A hydraulic cylinder that helps lift a robot's arm is pinned at both ends. The same end fitting serves the cylinder and its rod.

- Datum: the pin's axis, at the middle of the bearing's width.
- Bearing: roller, 40 bore, 68 outside, 38 wide, pressed in from one side and held from running through.
- The cylinder or rod ends in an M20 x 1.5 stud, 24 mm long, whose shoulder must rest 62 mm from the pin's axis. The rod is 35 mm thick.
- Pull: 26 to 40 kN, up to 47 kN in a hot workshop, always in the same direction, with every arm movement.
- One of the two swings in a slot 53 mm wide. Away from the stud, stay within 58 mm of the pin's axis.
- Workshop air with dust and oil mist; painted.
- 4,000 a year, two per robot.

For 4,000 a year I sand-cast it in ductile iron, with the bore cored, so that only the bearing seat with its lip, the stud's face and the thread are machined.

The ring is 104 mm outside and 46 wide. That leaves 18 mm beside the bearing, and 47 kN over two such sections is about 28 MPa. The pull comes with every movement, so I want the stress this low. In the 53 mm slot about 7 mm of side room remains in all.

The bearing seat is bored from one side, slightly under 68 mm for a press fit. At the far side a 4 mm lip with a 62 mm hole stops the bearing, which then lies in the middle of the width.

Towards the stud the ring runs out into a flat about 52 mm wide, milled at 62 mm, which carries the rod's whole shoulder. The M20 thread opens into the bearing's bore. The stud ends 4 mm short of the bearing, so it cannot press on the outer ring.

CAD program (FreeCAD, mm):

```python
"""Balancer eye."""

import math
import FreeCAD as App
import Part
from FreeCAD import Vector

TIGHT = 0.02
LEAD_IN = 0.5
DRAFT = 1.5
EYE_BEARING = (40, 68, 38)
ROD_THREAD = 20
EYE_R, EYE_WIDE, EYE_FLAT = 52, 46, 62
X = Vector(1, 0, 0)
Z = Vector(0, 0, 1)


def polar(r, angle):
    return r * math.cos(math.radians(angle)), r * math.sin(math.radians(angle))


EYE_OUTLINE = (EYE_R, EYE_FLAT + 2, 25)


def eye_outline(z, inset):
    """The outline at height z, shrunk about its middle by the inset."""
    r, flat, half = EYE_OUTLINE
    centre = (flat - r) / 2
    scale = 1 - 2 * inset / min(flat + r, 2 * r)

    def point(x, y):
        return Vector(centre + (x - centre) * scale, y * scale, z)

    low, high = point(*polar(r, -62)), point(*polar(r, 62))
    flat_low, flat_high = point(flat, -half), point(flat, half)
    return Part.Wire([
        Part.LineSegment(low, flat_low).toShape(),
        Part.LineSegment(flat_low, flat_high).toShape(),
        Part.LineSegment(flat_high, high).toShape(),
        Part.Arc(high, point(-r, 0), low).toShape(),
    ])


# full size at the parting, drafted away from it
top = EYE_WIDE / 2
inset = top * math.tan(math.radians(DRAFT))
eye = Part.makeLoft([eye_outline(-top, inset), eye_outline(0, 0), eye_outline(top, inset)], True, True)

# bearing seat with its lead-in, and the shoulder below it
seat_r = (EYE_BEARING[1] - TIGHT) / 2
shoulder_z = -EYE_BEARING[2] / 2
bearing = Part.makeCylinder(seat_r, 42, Vector(0, 0, top - 42), Z)
lead_in = Part.makeCone(seat_r, seat_r + LEAD_IN, LEAD_IN, Vector(0, 0, top - LEAD_IN), Z)
shoulder = Part.makeCylinder(62 / 2, 5, Vector(0, 0, shoulder_z - 5), Z)

# stud face, and the stud thread that opens into the bearing seat
stud_face = Part.makeCylinder(76 / 2, 3, Vector(EYE_FLAT, 0, 0), X)
stud = Part.makeCylinder(ROD_THREAD / 2, 33, Vector(EYE_FLAT, 0, 0), -X)

for tool in (bearing, lead_in, shoulder, stud_face, stud):
    eye = eye.cut(tool)

result = eye.removeSplitter()
Part.show(result)
```
